Two safety switches on a camera column must each be set to the exact height at which they open. Design the plate that carries one.

Datum: the switch's nominal axis, square to the column's flat wall, y up. The switch has an M12 × 1 barrel, which passes into the column through an upright slot, 13 mm wide and 25 mm high. A passing cam ramp presses its roller plunger sideways and inward, at up to 100 mm/s. The wall offers two M5 threads at y 28 and −28.

The fitter needs 6 mm of height adjustment each way, and must also set how deep the switch reaches in. Both settings have to survive transport. The wall is flat for 14 mm on one side of the axis, and a hatch begins 15 mm away on the other. Twenty plates a year.

The two adjustments are kept apart. Height is set by the plate sliding on the wall, depth by the barrel turning in the plate.

For height there are two upright slots at y ±28, each with 12 mm between its end centres, which gives the 6 mm each way. They are 6.5 mm wide for M5 screws. A washer under each head spans the slot, and thread locker keeps the screws from working loose in transport. For depth the plate has an M12 × 1 thread in the middle. One turn moves the switch 1 mm, and a lock nut holds it. The roller turns with the barrel, so the nut is tightened only where the roller's axle lies level and the roller can run up the ramp. That comes every half turn, and sets the depth in steps of 0.5 mm.

That thread sets material and thickness. S235 at 6.35 mm gives six full turns, which keeps the barrel square when the cam pushes it sideways. At 25.4 mm wide the plate stays inside both the wall's edge and the hatch. Its 86 mm height leaves nearly 6 mm beyond each slot. It is laser-cut, tapped and powder coated, with the M12 thread plugged to keep the powder out.

The part in CadQuery (millimetres):

```python
"""Limit plate. Carries a final limit switch: its slots set the height at which the switch opens, and its thread the depth."""

import cadquery as cq

LIMIT_PLATE = (25.4, 86, 6.35)
LIMIT_SCREWS = (-28, 28)
LIMIT_SHIFT = 6
LIMIT_SLOT_W = 6.5

w, h, t = LIMIT_PLATE
plate = (
    cq.Workplane("XY")
    .box(w, h, t, centered=(True, True, False))
    .edges("|Z")
    .fillet(4)
)
slots = (
    cq.Workplane("XY")
    .pushPoints([(0, y) for y in LIMIT_SCREWS])
    .slot2D(2 * LIMIT_SHIFT + LIMIT_SLOT_W, LIMIT_SLOT_W, 90)
    .extrude(t)
)
thread = cq.Workplane("XY").circle(12 / 2).extrude(t)  # M12 x 1

result = plate.cut(slots).cut(thread)
```
